- Closes the top of a rack subrack over its breakers and copper bars, so that nothing falls in. It must be earthed through its fixings and come off for service.
- Datum: front plane, top of the subrack, middle of the width.
- Side plates: outer faces 440 mm apart; their top flanges lie 1 mm below the top.
- Rack ears, screwed to the outside of the side plates: inner faces 440 apart, up to the top of the subrack and from the datum to 30 behind it. The cover drops in between them.
- Front panel: back face 1.5 behind the datum, with 3.4 mm holes at ±210, 8.4 down. Its upper screws, M3, need threads behind them.
- Strips stuck behind that panel reach up to 14.9 below the top.
- Rear wall: outer face 369 behind, with M3 threads at ±100 and ±210, 8.4 down.
- Terminal blocks on that wall reach up to 38 below the top.
- No load but a resting hand. 2,000 a year.

The side flanges lie 1 mm below the top, so 1.0 mm galvanised steel finishes level with it. At this volume a turret punch and a press brake make the cover without a die of its own.

It has two flanges, each 14 deep. The front one lies behind the panel and takes two M3 clinch nuts in 4.2 mm holes. The panel's own upper screws run into these, so one pair of screws holds both parts. At 14 the flange ends 0.9 above the strips behind the panel.

The rear flange laps over the outside of the wall, with four 3.4 mm holes. All these screws are driven from outside, and toothed washers under the rear heads bite through to earth the sheet. The holes keep more than 4 mm from the bends.

The cover is 439.2 wide, which leaves 0.4 at each side between the rack ears. At 440, exactly the gap between them, it would have no play there and could jam.

The part in OpenSCAD (millimetres):

```openscad
// Top cover. Its front flange lies behind the panel, its rear flange over the terminal wall.
//
// z = 0 is the underside of the subrack, HEIGHT below the datum.

$fn = 96;

HEIGHT = 265.9;
WIDTH = 439.2;  // leaves 0.4 to each rack ear
DEPTH = 370;
T = 1.5;  // sheet of the front panel
THIN = 1.0;  // sheet of this cover, whose bends have an inner radius of one thickness
CLINCH = 4.2;
COVER_X = 210;
PANEL_SCREWS = [188.5, 257.5];
TOP_SCREWS = [for (x = [-COVER_X, COVER_X, -100, 100]) [x, PANEL_SCREWS[1]]];  // in the wall
FLANGE = 14;
EPS = 0.01;

// A section from front to rear, from the flanges' lower edge up, with its two upper corners rounded.
module bent_profile(y, top, radius, bottom = HEIGHT - FLANGE) {
    hull() {
        translate([y[0], bottom])
            square([y[1] - y[0], top - radius - bottom]);
        for (c = [y[0] + radius, y[1] - radius])
            translate([c, top - radius])
                circle(r = radius);
    }
}

// Holes through the flange whose front face is at y.
module flange_holes(y, screws, d) {
    for (s = screws)
        translate([s[0], y - EPS, s[1]])
            rotate([-90, 0, 0])
                cylinder(h = THIN + 2 * EPS, d = d);
}

difference() {
    rotate([90, 0, 90])
        linear_extrude(height = WIDTH, center = true)
            difference() {
                bent_profile([T, DEPTH], HEIGHT, 2 * THIN);
                bent_profile([T + THIN, DEPTH - THIN], HEIGHT - THIN, THIN,
                             bottom = HEIGHT - FLANGE - EPS);
            }

    flange_holes(T, [TOP_SCREWS[0], TOP_SCREWS[1]], CLINCH);
    flange_holes(DEPTH - THIN, TOP_SCREWS, 3.4);
}
```
